A small servo motor drives the forearm's roll axis by a belt, and has to slide to tighten it. Design the plate between motor and housing.

Look from the rear, with the roll axis at (0, 0), first number sideways, second up. The motor's shaft stands at (22.2, 20.0), which is 29.9 mm from the axis at 42°. It must be able to move 1.5 mm toward the axis and 1 mm away.

The plate lies on a flat ledge with two M2.5 threads at (3.0, 28.6) and (28.7, 0.0). The pocket round it runs from -3.5 to 38 sideways and 34.5 up and down, with 10.2 mm corners. The motor stands on the plate's rear face, its shaft pointing forward through it. It has a 20 mm pilot, 1.5 high, and two M2.5 threads on a 28 mm circle, at 135° and 315°. It weighs 0.2 kg, and the belt's working pull reaches 17 N. 150 a year, inside a sealed housing.

A flat plate with slots does the job, so it is laser cut from 2 mm DC01 and zinc plated; only the two countersinks are machined.

The motor's screws come from the ledge side. They are countersunk, so the heads lie flush and the plate can slide on the ledge. The pilot hole is 20.2 mm and takes the 1.5 mm pilot within the plate's thickness.

Two slots, 2.9 wide and 2.5 between end centres, lie along the 42° line of the belt. They give exactly the travel asked for, 1.5 mm slack and 1 mm tight. Two M2.5 screws with only 1 kN each hold 0.15 x 2,000 = 300 N by friction, far above the belt's 17 N.

The blank is a 29 x 49 rectangle turned to the belt's line. In the pocket's corner it would hit the walls, so its outline is trimmed to stay 0.3 mm clear at both ends of the travel.

The model, in build123d:

```python
"""J4 motor plate, seen from the rear: x sideways and y up from the roll axis, z = 0 on the ledge and +z toward the rear."""

import math
from typing import NamedTuple
from build123d import *

UP = (0, 0, 1)
DOWN = (0, 0, -1)
AFT = (1, 0, 0)
BELOW = (Align.CENTER, Align.CENTER, Align.MAX)
CUT = Mode.SUBTRACT


def polar(radius, angle, centre=(0, 0)):
    return centre[0] + radius * math.cos(math.radians(angle)), centre[1] + radius * math.sin(math.radians(angle))


def bolt_circle(d, count, start=0, centre=(0, 0)):
    return [polar(d / 2, start + 360 * k / count, centre) for k in range(count)]


def at_z(z, points):
    return [(x, y, z) for x, y in points]


def facing(origin, z_dir, x_dir=None):
    return Plane(origin, x_dir=x_dir, z_dir=z_dir).location


PITCH = {2: 0.4, 2.5: 0.45, 3: 0.5, 4: 0.7, 5: 0.8, 12: 1}
CLEARANCE = {2: 2.3, 2.5: 2.9, 3: 3.4, 4: 4.5, 5: 5.5, 8: 9}


class Holes(NamedTuple):
    """A pattern of equal holes that start at the spots and run along into."""
    kind: str
    spots: list
    into: tuple
    d: float
    depth: float
    through: bool = False
    head: tuple = None  # counterbore: diameter, depth
    lead: float = 0  # lead-in chamfer or countersink, a side


def cleared(spots, into, screw, depth, **more):
    return Holes("drill", spots, into, CLEARANCE[screw], depth, through=True, **more)


def drill(patterns):
    """Cuts hole patterns into the part that is being built."""
    for h in patterns:
        with Locations(*[facing(spot, -Vector(h.into)) for spot in h.spots]):
            Cylinder(h.d / 2, h.depth, align=BELOW, mode=CUT)
            if h.kind == "tap" and not h.through:
                Cylinder((h.d - PITCH[h.d]) / 2, h.depth + 2 * PITCH[h.d], align=BELOW, mode=CUT)
            if h.kind == "ream" and not h.through:
                Cylinder(h.d / 2 - 0.1, h.depth + 0.6, align=BELOW, mode=CUT)
            if h.head:
                Cylinder(h.head[0] / 2, h.head[1], align=BELOW, mode=CUT)
            if h.lead:
                Cone(h.d / 2, h.d / 2 + h.lead, h.lead, align=BELOW, mode=CUT)


SOCKET = (11, 8.5, 4)


class Motor(NamedTuple):
    """AC servo motor: the flange's face on z = 0, the shaft along +z, two ears on one diagonal."""
    name: str
    square: float
    corners: float
    flange: float
    pilot: tuple
    pcd: float
    screw: float
    shaft: tuple
    stator: float
    brake: float
    encoder: float
    grams: tuple  # case, rotor, brake, encoder
    leads: str = "side"  # sockets on the "side" or the "rear" of the encoder, or "pigtails" from its rear
    tapped_ears: bool = True

    @property
    def length(self):
        return self.stator + self.brake + self.encoder

    @property
    def ears(self):
        return bolt_circle(self.pcd, 2, 45)

    @property
    def sockets(self):
        """Where the power plug and the encoder plug seat, or the pigtails leave."""
        if self.leads == "pigtails":
            return [facing((0, y, -self.length), DOWN, AFT) for y in PIGTAIL_Z]
        return [facing((0, y, -self.length), DOWN, AFT) if self.leads == "rear" else facing((self.square / 2, y, self.encoder / 2 - self.length), AFT, UP) for y in (SOCKET[1] / 2, -SOCKET[1] / 2)]


ABSOLUTE = "17-bit absolute encoder"
MOTOR_45 = Motor(f"AC servo motor 25 frame, 48 V 30 W, 0.095 N m, up to 7000 rpm, 24 V brake, {ABSOLUTE}", 25, 30, 4, (20, 1.5), 28, 2.5, (5, 14.5), 40, 18, 14, (105, 28, 50, 14))
PIGTAIL_Z = (3, -3)


class Tooth(NamedTuple):
    name: str
    pitch: float
    back: float
    land: float
    shape: tuple  # half a belt tooth: along the belt, depth
    groove: tuple  # depth, width at the mouth, width at the bottom


GT2 = Tooth("GT2", 2, 0.38, 0.254, ((0.35, 0.7), (0.6, 0)), (0.75, 1.4, 0.9))


class Belt(NamedTuple):
    """A belt stage in its middle plane: the gear's pulley at the origin, the motor's on +x."""
    tooth: Tooth
    width: float
    teeth: int
    driven: int
    driving: int
    face: float  # between the pulleys' flanges
    rim: float  # thickness of a flange
    flanges: tuple  # of the gear's pulley and the motor's; a single one is on the inner side, so that the belt slides on
    screw: float  # set screws, in the hub or else between the teeth
    hub: tuple = None  # of the motor's pulley: diameter, length
    lip: float = 1.5  # how far a flange stands over the pitch circle

    def radius(self, teeth):
        return teeth * self.tooth.pitch / (2 * math.pi)

    def outside(self, teeth):
        return 2 * (self.radius(teeth) + self.lip)

    @property
    def half(self):
        return self.face / 2 + self.rim

    @property
    def span(self):
        step = self.radius(self.driven) - self.radius(self.driving)
        straight = (self.teeth - (self.driven + self.driving) / 2) * self.tooth.pitch
        return (straight + math.sqrt(straight ** 2 - 8 * step ** 2)) / 4

    def point(self, s, h=0):
        """The point s along the loop from the top of the gear's pulley, and h outside the pitch line."""
        r1, r2 = self.radius(self.driven), self.radius(self.driving)
        a = math.asin((r1 - r2) / self.span)
        run, wrap = self.span * math.cos(a), r2 * (math.pi - 2 * a)
        if s < run:
            return (r1 + h) * math.sin(a) + s * math.cos(a), (r1 + h) * math.cos(a) - s * math.sin(a)
        if s < run + wrap:
            return polar(r2 + h, math.degrees(math.pi / 2 - a - (s - run) / r2), (self.span, 0))
        if s < 2 * run + wrap:
            s -= run + wrap
            return self.span + (r2 + h) * math.sin(a) - s * math.cos(a), -(r2 + h) * math.cos(a) - s * math.sin(a)
        return polar(r1 + h, math.degrees(a - math.pi / 2 - (s - 2 * run - wrap) / r1))

    def pulley(self, motor):
        """Place of a pulley, turned so that its grooves take the belt's teeth."""
        centre = self.span if motor else 0
        x, y = self.point(((self.span // self.tooth.pitch + 2.5) if motor else self.teeth - 1.5) * self.tooth.pitch)
        return Pos(centre, 0, 0) * Rot(0, 0, math.degrees(math.atan2(y, x - centre)))


BELT_4 = Belt(GT2, 4, 70, 44, 36, 4.8, 0.6, (1, 1), 2.5, (13, 6))
ROOM_RADIUS = 10.2
PLATE = 2
ELBOW_ROOM = (-3.5, 38, 34.5)
J4_BELT_ANGLE = 42
J4_MOTOR, J4_TRAVEL = polar(BELT_4.span, J4_BELT_ANGLE), (-1.5, 1)  # x, y; how far the motor slides to slacken and to tighten its belt
J4_PLATE_SCREWS = [polar(19.2, J4_BELT_ANGLE + way, polar(-8.5, J4_BELT_ANGLE, J4_MOTOR)) for way in (90, -90)]
J4_EARS = bolt_circle(MOTOR_45.pcd, 2, 135, J4_MOTOR)
COUNTERSINK = (2.24 * 2.5 - CLEARANCE[2.5]) / 2 + 0.05  # for ISO 10642 M2.5


def elbow_room(y0, inset=0.0):
    with BuildSketch() as room:
        with Locations(((y0 + ELBOW_ROOM[1]) / 2, 0)):
            RectangleRounded(ELBOW_ROOM[1] - y0 - 2 * inset, 2 * (ELBOW_ROOM[2] - inset), ROOM_RADIUS - inset)
    return room.sketch


def j4_plate_outline():
    with BuildSketch() as outline:
        with Locations(polar(1, J4_BELT_ANGLE, J4_MOTOR)):
            RectangleRounded(29, 49, 3, rotation=J4_BELT_ANGLE)
        for slide in J4_TRAVEL:
            with Locations(polar(-slide, J4_BELT_ANGLE)):
                add(elbow_room(ELBOW_ROOM[0], 0.3), mode=Mode.INTERSECT)
        with Locations(J4_MOTOR):
            Circle(MOTOR_45.pilot[0] / 2 + 0.1, mode=CUT)
        with Locations(*[polar(-sum(J4_TRAVEL) / 2, J4_BELT_ANGLE, spot) for spot in J4_PLATE_SCREWS]):
            SlotCenterToCenter(J4_TRAVEL[1] - J4_TRAVEL[0], CLEARANCE[2.5], rotation=J4_BELT_ANGLE, mode=CUT)
    return outline.sketch


J4_PLATE_HOLES = [cleared(at_z(0, J4_EARS), UP, 2.5, PLATE, lead=COUNTERSINK)]

with BuildPart() as plate:
    extrude(j4_plate_outline(), amount=PLATE)
    drill(J4_PLATE_HOLES)

result = plate.part
```
